Two small interlock switches hang under a sheet shelf in our RF matching box. Each is held by two M2 x 22 screws, 9.5 mm apart, driven from below. We need the threaded part that they pull against on top of the shelf.

From its head, each screw passes 6.4 mm of switch, an 11 mm spacer and the 2 mm shelf. The shelf's holes are slots, 2.4 mm wide and 5.4 mm long, at right angles to the line between the screws, because a fitter sets each switch over 3 mm and then tightens it. He has one hand on the screwdriver and the other on the switch, so nothing above may need holding against rotation.

Over one of the switches a circuit board leaves 4 mm of height above the shelf, and a grommet's rim begins 10.8 mm from the screws' line. No screw tip should stand up into the RF room. The load is only the screws' own pull. With two switches a box, we use 600 a year.

Loose M2 nuts would spin while the fitter sets the switch. One plate with both threads can't turn, because each screw holds it against the other, and it slides along with the switch.

The screws have 22 - 6.4 - 11 - 2 = 2.6 mm left above the shelf. A plate 3 mm thick uses all of that, about six turns of M2 thread, and hides the tips 0.4 mm below its top. It also fits under the circuit board.

The plate is 18 x 7 mm. It reaches 3 mm past each slot along the screws' line and bridges the shelf between them, so it bears on solid sheet wherever the switch is set. Even moved 1.5 mm to the end of its setting, it stays well clear of the grommet.

It is laser-cut from aluminium 5052-H32, tapped, tumbled to take off the burr and conversion-coated. The corners have a 1 mm radius.

CAD program (CadQuery, mm):

```python
"""Switch nut plate, drawn upside down: z = 0 is the face on the shelf, and z points down towards the switch."""

import cadquery as cq

SWITCH_PITCH = 9.5
NUT_PLATE, NUT_PLATE_T = (18, 7), 3

plate = (
    cq.Workplane("XY", origin=(0, 0, -NUT_PLATE_T))
    .box(*NUT_PLATE, NUT_PLATE_T, centered=(True, True, False))
    .edges("|Z")
    .fillet(1)
    .faces(">Z")
    .workplane()
    .rarray(SWITCH_PITCH, 1, 2, 1)
    .hole(2)
)

result = plate
```
